Base of the floating half of a docking head. Datum: its lower seat, z = 0, on the axis; light weight matters.

- A 49.9 mm journal on which it turns ±2°. Four ears of the journal, 16 mm wide and reaching 34 mm out on the diagonals, fill z = 4.9 to 7.9 and hold it down.
- Below: a race ring, 50 to 70 mm, on balls.
- Clamp pads, 8 mm across and crowned, press 80 N each at z = 8, 38 mm out on both axes.
- Plungers, 3.9 mm with 5.7 mm heads and springs, lie on both axes at z = 4 and must stop with their heads 34 mm out.
- Sheet channels and 65 mm bars, 8 mm high, close the springs' ends 71.6 mm out, with M2.5 screws at ±29 mm.
- Eight posts, two on each of four sides at (68.4, ±19), with M3 screws from below.
- Two springs, 3.5 × 10 mm, 29.5 mm out at 45° and 225°, each between two 2 mm pins of an ear.
- One 2.4 mm sensor lead, which passes down at (-13, 53) in a push-in grommet for a 5 mm hole.
- 60 a year.

Springs, stops and pivot all have to fit in one 8 mm layer, so I mill it from 6061-T6: faces, bore and pockets first, then each edge with the plate standing in the vise.

The outline is an octagon, 143.2 mm across, whose four 65 mm sides match the bars. From each of these a 6 mm bore runs in to 34 mm and a 4 mm bore goes on to the centre. The step between them is the plunger's stop.

Diagonal pockets, 3.25 mm deep and 18.4 mm wide, take the ears and end the twist at 2°. The twist springs lie in windows sunk 3.7 mm further, with arc slots for the pins.

Four pockets in the underside, 6 mm deep, save weight between the spring bores.

The weak spot is the roof over each spring bore, 1 mm at its thinnest, where a pad presses. As a beam across the 6 mm bore, loaded in the middle, it bends with 80 × 6 / 4 = 120 N·mm. The crowned pad touches in a spot, so I count only 4 mm of the roof's length: 120 / (4 × 1² / 6) = 180 MPa, against a yield of about 275 MPa.

The model, in build123d:

```python
"""Middle plate."""

import math
from build123d import *

TWIST = 2
PITCH = {2: 0.4, 2.5: 0.45, 3: 0.5, 4: 0.7, 6: 1.0, 8: 1.0, 16: 1.5}  # M8 and M16 are fine threads
CLEAR = {2.5: 2.7, 3: 3.2, 4: 4.3, 6: 6.6}
END_PLAY = 0.1
LEAD_IN, EDGE = 0.5, 0.3  # EDGE breaks the mouths of the journal bore and the spring bores
CABLE_HOLE_D = 5
CABLE_X = -13
HEAD_CABLE_Y = 53
SLIDE_IN_R = 2.5
JOURNAL_D = 50
EAR_D = 68
EAR_W = 16
EAR_T = 3
EAR_POCKET_L = 35.5
EAR_PLAY = 0.15
TWIST_R = 29.5
TWIST_SPRING_L = 10
SPRING_WINDOW_W, SPRING_WINDOW_H, SPRING_RELIEF_W = 3.8, 3.7, 2.1
TWIST_PIN_D = 2
TWIST_SLOT_W = 2.4
MIDDLE_AF = 143.2
MIDDLE_T = 8
BAR_L = 65
BAR_SCREW_Y = 29
POST_GAP = 0.2
RELIEF_IN_R, RELIEF_RIB, RELIEF_RIM, RELIEF_H, RELIEF_R = 38, 7, 11, 6, 4.5  # pockets in the underside
PLUNGER_D = 4
PLUNGER_STOP_R = 34
SPRING_BORE_D = 6
POST_D = 6
POST_Y = 19
EAR_POCKET_W = EAR_W + EAR_D * math.sin(math.radians(TWIST))
EAR_POCKET_H = EAR_T + END_PLAY + EAR_PLAY
TWIST_PIN_R = math.hypot(TWIST_R, TWIST_SPRING_L / 2)
TWIST_PIN_ANGLE = math.degrees(math.asin((TWIST_SPRING_L + TWIST_PIN_D) / 2 / TWIST_PIN_R))
EDGE_X = MIDDLE_AF / 2
POST_X = EDGE_X - POST_GAP - POST_D / 2
THREAD_DEPTH = {"tie": 8, "bar": 7, "post": 8, "ring": 9, "shaft": 9, "boss": 6, "cover": 7.5}  # blind threads


def turned(x, y, angle):
    c, s = math.cos(math.radians(angle)), math.sin(math.radians(angle))
    return (x * c - y * s, x * s + y * c)


SIDES = (0, 90, 180, 270)
HEAD_CABLE_HOLE = (CABLE_X, HEAD_CABLE_Y)
TWIST_SIDES = (45, 225)
POSTS = [turned(POST_X, s * POST_Y, a) for a in SIDES for s in (-1, 1)]
OCTAGON = [turned(EDGE_X, s * BAR_L / 2, a) for a in SIDES for s in (-1, 1)]
DOWN = (Align.CENTER, Align.CENTER, Align.MAX)


def bore(d, depth):
    Cylinder(d / 2, depth, align=DOWN, mode=Mode.SUBTRACT)


def lead_in(d, size=LEAD_IN):
    Cone(d / 2, d / 2 + size, size, align=DOWN, mode=Mode.SUBTRACT)


def drill_depth(size, depth):
    return depth + 3 * PITCH[size]


def tapped(size, depth):
    """A blind thread, with the tap drill three pitches deeper."""
    bore(size, depth)
    bore(size - PITCH[size], drill_depth(size, depth))


def spring_window():
    """A twist spring's pocket on +X. The ear's pins swing in the arc; cross slots keep the cutter's corners off the spring's seats."""
    swing = TWIST_PIN_ANGLE + TWIST
    with BuildSketch() as outline:
        with BuildLine() as path:
            CenterArc((0, 0), TWIST_PIN_R, -swing, 2 * swing)
        SlotArc(path.wire(), TWIST_SLOT_W)
        with Locations((TWIST_R, 0)):
            Rectangle(SPRING_WINDOW_W, TWIST_SPRING_L)
            with GridLocations(0, TWIST_SPRING_L - SPRING_RELIEF_W, 1, 2):
                SlotCenterToCenter(SPRING_WINDOW_W, SPRING_RELIEF_W)
    return outline.sketch


def relief_outline():
    """One of the middle plate's four pockets, between two spring bores."""
    far, near = EDGE_X - RELIEF_RIM, BAR_L / 2 + RELIEF_RIB / 2
    with BuildSketch() as outline:
        Polygon((RELIEF_RIB, RELIEF_RIB), (far, RELIEF_RIB), (far, near), (near, far), (RELIEF_RIB, far), align=None)
        Circle(RELIEF_IN_R, mode=Mode.SUBTRACT)
        fillet(outline.vertices(), RELIEF_R)
    return outline.sketch


with BuildPart() as part:
    with BuildSketch():
        Polygon(*OCTAGON, align=None)
        Circle(JOURNAL_D / 2, mode=Mode.SUBTRACT)
        with Locations(POSTS):
            Circle(CLEAR[3] / 2, mode=Mode.SUBTRACT)
        with Locations(HEAD_CABLE_HOLE):
            Circle(CABLE_HOLE_D / 2, mode=Mode.SUBTRACT)
    extrude(amount=MIDDLE_T)
    with Locations((0, 0, MIDDLE_T)):
        lead_in(JOURNAL_D, EDGE)
    with BuildSketch(Plane.XY.offset(MIDDLE_T)):
        for angle in (45, 135):
            RectangleRounded(2 * EAR_POCKET_L, EAR_POCKET_W, SLIDE_IN_R, rotation=angle)
    extrude(amount=-EAR_POCKET_H, mode=Mode.SUBTRACT)
    for angle in TWIST_SIDES:
        extrude(Pos(0, 0, MIDDLE_T - EAR_POCKET_H) * Rot(0, 0, angle) * spring_window(), SPRING_WINDOW_H, dir=(0, 0, -1), mode=Mode.SUBTRACT)
    for angle in SIDES:
        extrude(Rot(0, 0, angle) * relief_outline(), RELIEF_H, dir=(0, 0, 1), mode=Mode.SUBTRACT)
        edge = lambda y: Rot(0, 0, angle) * Pos(EDGE_X, y, MIDDLE_T / 2) * Rot(0, 90, 0)
        # The step between the two bores is the plunger's home stop.
        with Locations(edge(0)):
            bore(SPRING_BORE_D, EDGE_X - PLUNGER_STOP_R)
            bore(PLUNGER_D, EDGE_X)
            lead_in(SPRING_BORE_D, EDGE)
        with Locations(edge(BAR_SCREW_Y), edge(-BAR_SCREW_Y)):
            tapped(2.5, THREAD_DEPTH["bar"])

result = part.part
```
